At the top of an exercise machine's mast, a bracket has to hold the console, which weighs up to 3 kg with a tablet and is pressed by hand. The mast is a steel tube of 120 x 40 mm, 40 mm wide across the machine, cut off at 36° from square, parallel to the console's flat back and 17 mm below it; the console is fixed by four M4 screws in a rectangle of 64 mm along the mast's long side by 22 mm across, driven from inside the console, and a wire bundle with an 18 mm bush passes through the middle of that rectangle. It is used indoors, and 2,000 are needed a year.

The bracket needs a flat face for the console and a grip on the tube below it. A folded channel in S235 gives both: the web is the console's seat, and two flanges straddle the mast and are welded to its sides.

The plate is 4 mm thick, enough to tap M4 directly, so no loose nuts are needed behind it. The channel is 48.2 mm wide outside, 40.2 mm inside, which slips over the 40 mm tube. The flanges are 36 mm deep; as the tube ends 17 mm below the console, 19 mm overlap is left for welding. The gap above the tube's end gives the wires room to reach the 18 mm hole in the web.

The web is 90 mm long, which leaves 13 mm beyond the screws' centres. Each flange has one corner cut off. The blank is laser-cut without the four screw holes and folded. Their edges lie only 1.5 mm from the bends, which would pull them out of round, so they are drilled and tapped after folding. The head is powder coated with the mast.

The model, in CadQuery:

```python
"""Mast head, drawn upside down: the console's back lies on z = 0, and z points away from the console.

x runs along the mast's long side; the cut corners, at -x, go towards the console's upper edge.
"""

import cadquery as cq

HEAD = (48.2, 90, 36, 4)
HEAD_SCREWS = (22, 64)
HARNESS_D = 18

width, length, depth, t = HEAD

# A folded U: the web lies on z = 0, and the flanges rise to the outline (x, z).
outline = [
    (-length / 2, 0),
    (length / 2, 0),
    (length / 2, depth),
    (-length / 2 + 25, depth),
    (-length / 2, 20),
]
inside = (
    cq.Workplane("XY", origin=(0, 0, t))
    .box(length, width - 2 * t, depth, centered=(True, True, False))
    .edges("|X and <Z")
    .fillet(1.5 * t)
)
channel = (
    cq.Workplane("XZ")
    .polyline(outline)
    .close()
    .extrude(width / 2, both=True)
    .edges("|X and <Z")
    .fillet(2.5 * t)
    .cut(inside)
)

result = (
    channel.copyWorkplane(cq.Workplane("XY", origin=(0, 0, depth)))
    .rarray(HEAD_SCREWS[1], HEAD_SCREWS[0], 2, 2)
    .hole(4)
    .pushPoints([(0, 0)])
    .hole(HARNESS_D)
)
```
